A water cannon is slewed by a worm gearmotor through spur wheels of 62 and 22 teeth, module 2, with 0.2 mm of backlash in all. This part holds the gearmotor beside the cannon's swivel housing. With the slew axis as datum, the housing has a turned outside of 113.95 mm above a foot 166 mm across, and four M8 screws on a 146 mm circle, at 45° to the line of the gears. The gearmotor has a 30 mm pilot, 4 mm long, about the pinion's axis, and four M4 holes 20 mm to each side, 9 and 25 mm beyond that axis. The teeth push with up to 1.3 kN. It sits in a wet bow; 60 a year.

The gears need their axes 84 mm apart. If the centres close by 0.27 mm, the 0.2 mm of backlash is gone. So one plate locates both: a 114 mm bore fits round the housing and a 30 mm bore takes the gearmotor's pilot. No weld or bracket enters the distance.

The outline is laser-cut from 10 mm 6061. The plate is then screwed down on a mill, where both bores and the gearmotor's holes are cut in one set-up. The M8 screws that hold the housing also pass through the plate, so it needs none of its own.

Round the housing it is 134 mm square, with 10 mm of metal at the narrowest place. A tongue 70 mm wide reaches 118 mm out, 9 mm past the last screws. Between the bores 12 mm remain. The tongue's roots are rounded to 8 mm.

The part in CadQuery (millimetres):

```python
"""Motor plate. One bore fits the slew housing and one the gearmotor's pilot. Cut in one set-up, they fix the gears' centre distance"""

import cadquery as cq

SIDES = (1, -1)  # left, right
CLEAR = {3: 3.4, 4: 4.5, 5: 5.5, 6: 6.6, 8: 9, 10: 11, 12: 13}

SLEW_Y = -210
SLEW_HOUSING_D = 114
SLEW_PCD = 146
MODULE = 2
GEAR_TEETH = 62
PINION_TEETH = 22
PINION_Y = SLEW_Y - MODULE * (GEAR_TEETH + PINION_TEETH) / 2
MOTOR_PLATE_T = 10
GEARBOX_PILOT = 30
GEARBOX_SCREWS = ((20, -9), (20, -25))

pinion = PINION_Y - SLEW_Y

tongue = (
    cq.Workplane("XY")
    .center(0, -(34 - pinion) / 2)
    .rect(70, 34 - pinion)
    .extrude(MOTOR_PLATE_T)
)

plate = (
    cq.Workplane("XY")
    .rect(SLEW_HOUSING_D + 20, SLEW_HOUSING_D + 20)
    .extrude(MOTOR_PLATE_T)
    .edges("|Z")
    .fillet(15)
    .union(tongue)
    .edges("|Z")
    .filter(lambda e: abs(e.Center().x) < 36)
    .fillet(8)
)

result = (
    plate.faces(">Z")
    .workplane(origin=(0, 0, 0))
    .hole(SLEW_HOUSING_D)
    .pushPoints([(0, pinion)])
    .hole(GEARBOX_PILOT)
    .polarArray(SLEW_PCD / 2, 45, 360, 4)
    .hole(CLEAR[8])
    .pushPoints([(side * x, pinion + y) for side in SIDES for x, y in GEARBOX_SCREWS])
    .hole(CLEAR[4])
)
```
